A wafer stage rides on a Ø30 column with a Ø12 bore, and an M8 × 1.25 screw stands parallel to it, 31.5 mm from its axis; this part hangs the column on that screw. It enters the column through a Ø10 hole in one wall and moves up and down in a slot 13 mm wide that ends 40 mm from the column's axis. Measured from the hole's centre line, there is 4 mm of room above at the top of the travel and 8.5 mm below at the bottom. It carries 24 N in use and up to 500 N if the lift is forced against its stop, runs greased on a stainless screw, and 30 are needed a year.

It works as a short bracket as well as a nut, so it is turned as a stepped pin and tapped across. Phosphor bronze runs well on a stainless screw.

The Ø9.97 shank fills 8.5 of the 9 mm of column wall and is bonded there. The bond cures with the screw in place, so the two are in line without any fitting. Outside the column the body is Ø12, which leaves 0.5 mm on either side in the slot, and it ends at 38 mm with a 2.5 mm chamfer.

Only 4 mm is free above the centre line, so the top is milled flat at 3.5 mm. About 8 mm of full thread remains, more than six turns.

The flat begins at the column's face, so it also cuts the last 0.5 mm of the shank before the shoulder. At 500 N, acting 16.5 mm out from that face, the cut Ø10 shank sees about 108 MPa, which the bronze bears; the 24 N of daily use is nothing beside it.

The part in OpenSCAD (millimetres):

```openscad
// Lift nut. Along z, counted from the column's axis; y points up. Its bond in the column cures with the lift screw through it, so that the two are in line.

$fn = 96;

PILOT = 0.03;
EDGE = 0.4;
COLUMN_D = 30;
COLUMN_BORE = 12;
MODULE = 0.7;
GEAR_TEETH = 72;
PINION_TEETH = 18;
LEAD_M = 8;
LEAD_Y = -MODULE * (GEAR_TEETH + PINION_TEETH) / 2;
NUT_D = 12;
NUT_SHANK = 10;
NUT_FLAT = 3.5;
NUT_END = 38;
NUT_NOSE = 2.5;

// Turned piece through the points [diameter, z] of its half section.
module turned(points) {
    rotate_extrude()
        polygon([for (p = points) [p[0] / 2, p[1]]]);
}

start = COLUMN_BORE / 2 + 0.5;
shank_d = NUT_SHANK - PILOT;
shoulder = COLUMN_D / 2 + 0.5;

difference() {
    turned([
        [0, start],
        [shank_d - 2 * EDGE, start],
        [shank_d, start + EDGE],
        [shank_d, shoulder],
        [NUT_D, shoulder],
        [NUT_D, NUT_END - NUT_NOSE],
        [NUT_D - 2 * NUT_NOSE, NUT_END],
        [0, NUT_END]
    ]);

    // Flat
    translate([-NUT_D / 2, NUT_FLAT, COLUMN_D / 2])
        cube([NUT_D, NUT_D, NUT_END]);

    // Bore for the lift screw
    translate([0, NUT_D / 2, -LEAD_Y])
        rotate([90, 0, 0])
            cylinder(d = LEAD_M, h = NUT_D + 1);
}
```
